A low member ties the front and rear legs together at each end of a workbench, and people will put a foot on it: 800 N in the middle. The legs are angles of 2.5 mm sheet with outer corners 740 mm apart; the member lies against the inside of their end flanges, in a 40 mm high gap between the flanges' folded edges. Two M8 bolts come through each leg from outside, 34 and 77 mm from its corner, at mid-height of the gap. At the rear corner a second member, 30 mm wide, lies at the same height against the other flange. Its end is cut at 45 degrees, and its outer face stops 6 mm from the leg's corner. The air is damp. Make 2,000 a year.

With bolts 586 mm apart at the inner pair, 800 N in the middle gives 117 N m. Square tube of 30 x 30 x 2 mm has a modulus of about 1,815 mm³, so the stress is 65 MPa, well inside the 235 of mild steel. The 30 mm height leaves 5 mm above and below in the gap.

Stock tube needs only a mitre saw, a drill jig and powder. Both ends are cut at 45 degrees, which leaves 5 mm to the neighbouring member at the rear corner. The outer face is 728 mm long and clears the legs' other flanges by 3.5 mm at each end.

A spanner can't reach a nut inside the tube once it lies in the legs, so the bolts go into M8 rivet nuts. Their 11.2 mm holes pierce only the outer wall and are countersunk, so the heads sit flush and the tube lies flat on the leg.

The model, in FreeCAD:

```python
"""End brace."""

import FreeCAD as App
import Part
from FreeCAD import Vector

MEDIUM = 2
RIVET_NUT_HOLE = 11.2
RIVET_NUT_HEAD = 12.4
DEPTH = 740
BOLT_IN = (34, 77)
BRACE = 30
BRACE_R = 4
BRACE_IN = 21  # from a leg's corner to the middle of the mitre


def both_sides(*points):
    """A symmetric section from its right half."""
    return [(-u, v) for u, v in reversed(points)] + list(points)


def leg_bolts(span):
    return [side * (span / 2 - u) for side in (-1, 1) for u in BOLT_IN]


def rounded_bar(length, width, radius):
    """A square bar along X with its long edges rounded."""
    corner = Vector(-length / 2, (BRACE - width) / 2, -width / 2)
    bar = Part.makeBox(length, width, width, corner)
    long_edges = [e for e in bar.Edges if e.BoundBox.XLength > length / 2]
    return bar.makeFillet(radius, long_edges)


span = DEPTH

end = span / 2 - BRACE_IN
bore = rounded_bar(span, BRACE - 2 * MEDIUM, BRACE_R - MEDIUM)

section = [
    Vector(u, v, -BRACE)
    for u, v in both_sides((end + BRACE / 2, 0), (end - BRACE / 2, BRACE))
]
mitres = Part.Face(Part.makePolygon(section + section[:1])).extrude(
    Vector(0, 0, 2 * BRACE)
)

tube = rounded_bar(span, BRACE, BRACE_R).cut(bore).common(mitres)

sink = (RIVET_NUT_HEAD - RIVET_NUT_HOLE) / 2
for u in leg_bolts(span):
    centre = Vector(u, 0, 0)
    hole = Part.makeCylinder(RIVET_NUT_HOLE / 2, MEDIUM, centre, Vector(0, 1, 0))
    countersink = Part.makeCone(
        RIVET_NUT_HEAD / 2, RIVET_NUT_HOLE / 2, sink, centre, Vector(0, 1, 0)
    )
    tube = tube.cut(hole).cut(countersink)

result = tube
Part.show(result)
```
